Centre body of a small position servo, between two covers. Datum: mid-plan at the servo's base; X away from the lead, Z up; mm.

- Covers meet it at Z 4.5 (40.7 × 19.7) and Z 26.1 (40.3 × 19.3). Four 2 mm screws pass at (±17.9, ±7.4).
- X −10.15: a 5 × 9 × 2.5 bearing, carried by its bore from Z 27.25, 160 N. Below it a 13 × 4.6 potentiometer, top at Z 22.8, 3 mm shaft upward, flat at Y −6; a 2 × 5 screw with a 5 mm head clamps it.
- 1.5 mm gear pins start at X 0.55, Z 21.5 (70 N) and X 9.55, Z 27.35 (15 N). Their gears rest at Z 24.25 and 30.05.
- X 9.55: motor 15 × 18, face at Z 22.8, nose 4.8, 1.6 hole at Y 4.4. Its pinion, up to Z 26.1, meets a 15.4 wheel on the other pin.
- The upper gear's hub is hollow, 7.5 wide, up to Z 30.05.
- On the low seam: lead sleeve 5.3 × 2.6; circuit board 35.2 × 16, top at Z 4.5.
- 300,000 a year.

One piece has to place three shafts and a motor, so I mould it in PA6-GF30, with a 1.2 mm deck from Z 22.8 to 24. The motor room opens downward and the gear side upward, so both halves of the mould draw straight.

The second pin stands directly over the motor's pinion. A hood 6.8 mm across covers the pinion, fits inside the hollow hub and carries a 3.2 mm tower for the pin. Its flat side leaves a window for the wheel.

The bearing sits on a 4.98 mm post, hollow for the potentiometer's shaft. At its root 160 N × 1.25 mm / 10 mm³ gives 20 MPa. Ribs brace the post's shoulder against the lip.

Pin sockets are 1.49 mm, a light push fit, since a hard press could crack the thin tower. A bore of 4.82 mm centres the motor's nose, and a peg in its small hole sets the angle. A stepped lip 0.7 mm high locates the upper cover.

CAD program (CadQuery, mm):

```python
"""Middle case."""

import math
import cadquery as cq

BODY_L = 40.7
BODY_W = 19.7
LOW_SEAM = 4.5
TOP_SEAM = 26.1
WAIST = (LOW_SEAM + TOP_SEAM) / 2
DRAFT, BOSS_DRAFT, SHUT_DRAFT = 0.5, 1, 3
CORNER_R = 1.1
SEAM_BREAK = 0.15
WALL, ROOF, INSIDE_R = 1.1, 1.2, 0.3
LIP_H, LIP_OUT, LIP_IN, LIP_PLAY = 0.7, 0.85, 1.65, 0.1  # stepped seams, from the outer face
SCREW_X = 17.9
SCREW_Y = 7.4
POST_CORE = 0.9
SCREW_CLEAR = 2.2
SCREW_PILOT = 1.6
CORNERS = [(sx, sy) for sx in (-1, 1) for sy in (-1, 1)]
SCREWS = [(sx * SCREW_X, sy * SCREW_Y) for sx, sy in CORNERS]
RIB_W = 1.2
OUTPUT_X = -10.15


class Gear:
    def __init__(self, module, teeth, face):
        self.module = module
        self.teeth = teeth
        self.face = face

    @property
    def pitch_r(self):
        return self.module * self.teeth / 2


WHEEL_1 = Gear(0.3, 50, 1)
PINION_1 = Gear(0.3, 10, 2.3)
PINION_2, WHEEL_3 = Gear(0.4, 10, 3), Gear(0.4, 35, 2.5)
PINION_3, OUTPUT_WHEEL = Gear(0.5, 10, 4.5), Gear(0.5, 32, 4.3)
OUTPUT_CENTRES = 10.7  # spread by the pinion's shift, so that the brass wheel keeps its full teeth
CENTRE_X = OUTPUT_X + OUTPUT_CENTRES
OUTER_X = CENTRE_X + WHEEL_3.pitch_r + PINION_2.pitch_r
SPIGOT_L = 1.5
LEAD_IN = 0.3
DECK_Z = 24
THRUST_H = 0.25
FACE_GAP = 0.5
RIM_GAP = 0.6
UNDER_DECK = DECK_Z - ROOF
GEAR_1_Z = DECK_Z + THRUST_H
WHEEL_2_Z = GEAR_1_Z + WHEEL_1.face + RIM_GAP
GEAR_3_Z = GEAR_1_Z + WHEEL_1.face + PINION_1.face
WHEEL_3_Z = GEAR_3_Z + PINION_3.face
HUB_H = WHEEL_3_Z - FACE_GAP - WHEEL_2_Z
PINION_2_Z = WHEEL_2_Z + HUB_H - SPIGOT_L
OUTPUT_Z = WHEEL_3_Z - FACE_GAP - OUTPUT_WHEEL.face
PIN_D = 1.5
PIN_GRIP = 0.01
SOCKET_FLOOR = 0.85
PIN_BOSS_D, TOWER_D = 4, 3.2  # the tower is smaller than the root of the pinion that bears on it
CENTRE_PIN_Z = 21.5
OUTER_PIN_Z = 27.35
HOOD_D = 6.8
HOOD_FLAT = 1.2
POST_FLAT = 2.55
HOOD_CEILING = OUTER_PIN_Z - SOCKET_FLOOR
BEARING_W = 2.5
POST_D = 4.98
POST_SHOULDER = 5.8
MOTOR_D = 15
MOTOR_L = 18
NOSE_BORE = 4.82
PEG_Y = 4.4
PEG_D = 1.5
PEG_L = 1.2
CRADLE_Z, CRADLE_T, CRADLE_ANGLE, GLUE_GAP = 13, 1, 55, 0.05
POT_D = 13
POT_H = 4.6
POT_FLAT = 6
POT_SHAFT = 3
POT_PLAY = 0.05
POT_WALL = 1
POT_POCKET = 3.5
POT_SCREW_R = 8.3
POT_SCREW_ANGLE = 35
POT_BOSS_D, POT_CLAMP = 4, 0.2  # the boss ends short, so that the screw's head bears on the potentiometer
POT_Z = UNDER_DECK - POT_H
POT_SCREW = (OUTPUT_X + POT_SCREW_R * math.cos(math.radians(POT_SCREW_ANGLE)), POT_SCREW_R * math.sin(math.radians(POT_SCREW_ANGLE)))
BOARD_Z = 4.5
LEDGE_X = 14.1
LEDGE_Y = 7.3
LEDGE_T = 0.9
NECK_W = 5.3
NECK_H = 2.6


def lean(height, draft=DRAFT):
    return height * math.tan(math.radians(draft))


def case_size(z):
    """Length and width of the case at height z: it is widest at the low seam."""
    shrink = lean(abs(z - LOW_SEAM))
    return BODY_L - 2 * shrink, BODY_W - 2 * shrink


def toward(p, q, distance):
    share = distance / math.dist(p, q)
    return p[0] + (q[0] - p[0]) * share, p[1] + (q[1] - p[1]) * share


def room_plan(z, wall, lift=0):
    """What lies inside a wall of this thickness and the four screw posts."""
    length, width = case_size(z)
    post = POST_CORE + wall
    x, y = length / 2 - wall, width / 2 - wall
    px, py = SCREW_X - post, SCREW_Y - post
    corners = [
        (x, py), (px, py), (px, y),
        (-px, y), (-px, py), (-x, py),
        (-x, -py), (-px, -py), (-px, -y),
        (px, -y), (px, -py), (x, -py),
    ]
    radii = [INSIDE_R, post, INSIDE_R] * 4
    plan = cq.Workplane("XY", origin=(0, 0, z + lift)).moveTo(*toward(corners[-1], corners[0], radii[-1]))
    for i, (corner, r) in enumerate(zip(corners, radii)):
        plan = plan.lineTo(*toward(corner, corners[i - 1], r))
        plan = plan.tangentArcPoint(toward(corner, corners[(i + 1) % 12], r), relative=False)
    return plan.close()


def lip(z):
    """A plug that enters the next case piece from the seam at z, with a lead-in."""
    sections = [room_plan(z, LIP_OUT, LIP_H - LEAD_IN).val(), room_plan(z, LIP_OUT + LEAD_IN / 2, LIP_H).val()]
    return room_plan(z, LIP_OUT).extrude(LIP_H - LEAD_IN).union(cq.Workplane(obj=cq.Solid.makeLoft(sections, True)))


def disc(x, y, z, d):
    return cq.Workplane("XY", origin=(x, y, z)).circle(d / 2)


def cone(x, y, z, d, height, angle=DRAFT):
    """A disc extruded up (or down, for a negative height), with a wall that leans in by the angle."""
    h = abs(height)
    pull = cq.Vector(0, 0, math.copysign(1, height))
    return cq.Workplane(obj=cq.Solid.makeCone(d / 2, d / 2 - lean(h, angle), h, cq.Vector(x, y, z), pull))


def block(x0, x1, y0, y1, z, height, angle=DRAFT):
    """A rectangle extruded up (or down, for a negative height), with walls that lean in by the angle."""
    plan = cq.Workplane("XY", origin=((x0 + x1) / 2, (y0 + y1) / 2, z)).rect(x1 - x0, y1 - y0)
    return plan.extrude(height, taper=angle)


def pot_plan(z, grow):
    r, flat = POT_D / 2 + grow, POT_FLAT + grow
    x = math.sqrt(r**2 - flat**2)
    return cq.Workplane("XY", origin=(OUTPUT_X, 0, z)).moveTo(x, -flat).threePointArc((0, r), (-x, -flat)).close()


def grommet_notch(reach):
    """The notch in the middle case's end wall, running out to X = -reach."""
    top = NECK_W / 2
    bottom = top + lean(NECK_H, SHUT_DRAFT)
    return (
        cq.Workplane("YZ", origin=(-reach, 0, 0))
        .polyline([(-bottom, LOW_SEAM), (bottom, LOW_SEAM), (top, LOW_SEAM + NECK_H), (-top, LOW_SEAM + NECK_H)])
        .close()
        .extrude(reach - SCREW_X)
    )


def motor_room():
    """The hollow of the middle case, round the motor's cradle, the potentiometer's pocket and the board's ledges."""
    room = room_plan(LOW_SEAM, WALL).extrude(UNDER_DECK - LOW_SEAM, taper=DRAFT)

    cradle_r = MOTOR_D / 2 + GLUE_GAP + CRADLE_T / 2
    cradle_x = OUTER_X - cradle_r * math.cos(math.radians(CRADLE_ANGLE))
    cradle_end = cradle_x + CRADLE_T / 2
    drop = CRADLE_Z - UNDER_DECK
    cradle = (
        cone(OUTER_X, 0, UNDER_DECK, 2 * cradle_r + CRADLE_T, drop)
        .intersect(block(cradle_end - BODY_L, cradle_end, -BODY_W / 2, BODY_W / 2, UNDER_DECK, drop))
        .union(block(cradle_end - CRADLE_T, cradle_end, -BODY_W / 2, BODY_W / 2, UNDER_DECK, drop))
        .union(block(OUTER_X, BODY_L / 2, -CRADLE_T / 2, CRADLE_T / 2, UNDER_DECK, drop))
        .cut(cone(OUTER_X, 0, UNDER_DECK, 2 * cradle_r - CRADLE_T, drop, -DRAFT))
    )
    room = room.cut(cradle)

    # the centre pin's boss, hollowed to the motor's side
    boss = cone(CENTRE_X, 0, UNDER_DECK, PIN_BOSS_D, CENTRE_PIN_Z - SOCKET_FLOOR - UNDER_DECK, BOSS_DRAFT)
    room = room.cut(boss.cut(disc(OUTER_X, 0, UNDER_DECK, MOTOR_D + CRADLE_T).extrude(-MOTOR_L)))
    peg = disc(OUTER_X, PEG_Y, UNDER_DECK, PEG_D).extrude(-PEG_L).faces("<Z").edges().chamfer(LEAD_IN)
    room = room.cut(peg)
    room = (
        room.union(cone(OUTER_X, 0, UNDER_DECK, NOSE_BORE + 2 * LEAD_IN, LEAD_IN, 45))
        .union(disc(OUTER_X, 0, UNDER_DECK, NOSE_BORE).extrude(ROOF))
        .union(cone(OUTER_X, 0, DECK_Z, NOSE_BORE, HOOD_CEILING - DECK_Z, SHUT_DRAFT))
    )

    mouth = UNDER_DECK - POT_POCKET
    grow = POT_PLAY + POT_WALL
    left, right = OUTPUT_X - POT_D, OUTPUT_X + POT_D
    lead = cq.Solid.makeLoft([pot_plan(mouth, POT_PLAY + LEAD_IN).val(), pot_plan(mouth + 2 * LEAD_IN, 0).val()], True)
    pocket = (
        cone(OUTPUT_X, 0, UNDER_DECK, POT_D + 2 * grow, -POT_POCKET, BOSS_DRAFT)
        .intersect(block(left, right, -POT_FLAT - grow, POT_D, UNDER_DECK, -POT_POCKET, BOSS_DRAFT))
        .cut(cq.Workplane(obj=lead))
    )
    room = room.cut(pocket)
    room = room.cut(cone(*POT_SCREW, UNDER_DECK, POT_BOSS_D, POT_CLAMP - POT_H, BOSS_DRAFT))
    pot = cone(OUTPUT_X, 0, UNDER_DECK, POT_D + 2 * POT_PLAY, -POT_H, -DRAFT).cut(
        block(left, right, -2 * POT_D, -POT_FLAT - POT_PLAY, UNDER_DECK, -POT_H)
    )
    room = (
        room.union(pot)
        .union(disc(*POT_SCREW, POT_Z, SCREW_PILOT).extrude(DECK_Z - POT_Z))
        .union(cone(OUTPUT_X, 0, UNDER_DECK, POT_SHAFT + 0.3, OUTPUT_Z + BEARING_W - UNDER_DECK))
    )

    # The ledges are narrowest at the board
    ledge_h = UNDER_DECK - BOARD_Z
    ledge_x = LEDGE_T / 2 + lean(ledge_h)
    ledge_y = BODY_W / 2 - LEDGE_Y + lean(ledge_h)
    for x in (-LEDGE_X, 0):
        for y in (-BODY_W / 2, BODY_W / 2):
            room = room.cut(block(x - ledge_x, x + ledge_x, y - ledge_y, y + ledge_y, UNDER_DECK, -ledge_h))

    groove_h = LIP_H + 2 * LIP_PLAY
    groove = room_plan(LOW_SEAM, LIP_OUT - LIP_PLAY).extrude(groove_h)
    room = room.union(groove.cut(room_plan(LOW_SEAM, LIP_IN + LIP_PLAY).extrude(groove_h)))
    for x, y in SCREWS:
        room = room.union(cone(x, y, LOW_SEAM, SCREW_CLEAR + 2 * lean(WAIST - LOW_SEAM), WAIST - LOW_SEAM))
    return room


case = (
    cq.Workplane("XY", origin=(0, 0, LOW_SEAM))
    .placeSketch(cq.Sketch().rect(BODY_L, BODY_W).vertices().fillet(CORNER_R))
    .extrude(TOP_SEAM - LOW_SEAM, taper=DRAFT)
    .faces(">Z")
    .edges()
    .chamfer(SEAM_BREAK)
)

# The gear deck, inside a lip that locates the top cover
case = case.union(lip(TOP_SEAM))
case = case.cut(room_plan(TOP_SEAM, LIP_IN, LIP_H).extrude(DECK_Z - TOP_SEAM - LIP_H, taper=DRAFT))
shoulder_h = OUTPUT_Z - DECK_Z
shoulder = cone(OUTPUT_X, 0, DECK_Z, POST_SHOULDER, shoulder_h).intersect(
    block(OUTPUT_X - POST_SHOULDER, OUTPUT_X + POST_FLAT, -POST_SHOULDER, POST_SHOULDER, DECK_Z, shoulder_h)
)
case = case.union(shoulder)

# they brace the bearing's post against the lip
rib_h = TOP_SEAM + LIP_H - LEAD_IN - DECK_Z
rib_y = (BODY_W - 2 * LIP_IN + LIP_PLAY) / 2
ribs = block(OUTPUT_X - RIB_W / 2, OUTPUT_X + RIB_W / 2, -rib_y, rib_y, DECK_Z, rib_h).union(
    block(LIP_IN - BODY_L / 2, OUTPUT_X, -RIB_W / 2, RIB_W / 2, DECK_Z, rib_h)
)
case = case.union(ribs)
post = disc(OUTPUT_X, 0, OUTPUT_Z, POST_D).extrude(BEARING_W).faces(">Z").edges().chamfer(LEAD_IN)
case = case.union(post)
case = case.union(disc(CENTRE_X, 0, DECK_Z, PIN_BOSS_D).extrude(THRUST_H))

# The hood is flat toward wheel 1, which reaches the motor pinion through its window
hood_h = HOOD_CEILING + ROOF - DECK_Z
hood = cone(OUTER_X, 0, DECK_Z, HOOD_D, hood_h).intersect(
    block(OUTER_X - HOOD_FLAT, OUTER_X + HOOD_D, -HOOD_D, HOOD_D, DECK_Z, hood_h)
)
case = case.union(hood)
case = case.union(cone(OUTER_X, 0, HOOD_CEILING, TOWER_D, PINION_2_Z - HOOD_CEILING))
case = case.cut(motor_room())
case = case.cut(grommet_notch(BODY_L))

hole_d = PIN_D - PIN_GRIP
for x, floor, mouth in ((CENTRE_X, CENTRE_PIN_Z, GEAR_1_Z), (OUTER_X, OUTER_PIN_Z, PINION_2_Z)):
    case = case.cut(disc(x, 0, mouth, hole_d).extrude(floor - mouth))
    case = case.cut(cone(x, 0, mouth, hole_d + 2 * LEAD_IN, -LEAD_IN, 45))
for x, y in SCREWS:
    case = case.cut(cone(x, y, WAIST, SCREW_CLEAR, TOP_SEAM - WAIST, -DRAFT))

result = case
```
